Two M2.5 x 12 screws, 6 mm apart, clamp the plastic end bracket of a cable chain to a swivel arm, and this piece takes their threads inside the bracket. The screws pass 9.5 mm of plastic first; the bracket's channel is 9.6 mm wide, and only 2.6 mm of depth is free before the cables. If the chain snags, the robot pulls on it with up to 27 N. One goes into each of 4,000 robots a year, used indoors.

There is no room for two loose nuts and a spanner among the cables, so one plate holds both threads and can't turn in the channel. The screws leave 12 - 9.5 = 2.5 mm, so the plate is 2.5 mm thick: the thread is used fully, and no screw end sticks out to chafe a cable.

In DC01 steel that makes 2.5 / 0.45 = 5.6 turns of thread, plenty for 27 N shared by two screws. Plastic threads this short would strip sooner.

The outline is 11.8 x 8 mm, with 2.9 mm from each hole's centre to the end and 0.8 mm of play on each side in the channel. It is laser-cut with corners of 0.8 mm radius, drilled and tapped in a jig, and zinc-plated against rust.

The part in CadQuery (millimetres):

```python
"""Nut plate."""

import cadquery as cq

CORNER = 0.8
CHAIN_END_SCREWS = (-15.5, -9.5)
NUT_PLATE_X, NUT_PLATE_W, NUT_PLATE_T = (-18.4, -6.6), 8, 2.5  # inside the chain's root

result = (
    cq.Workplane("XY")
    .center(sum(NUT_PLATE_X) / 2, 0)
    .rect(NUT_PLATE_X[1] - NUT_PLATE_X[0], NUT_PLATE_W)
    .extrude(NUT_PLATE_T)
    .edges("|Z")
    .fillet(CORNER)
    .cut(
        cq.Workplane("XY")
        .pushPoints([(x, 0) for x in CHAIN_END_SCREWS])
        .circle(2.5 / 2)
        .extrude(NUT_PLATE_T)
    )
)
```
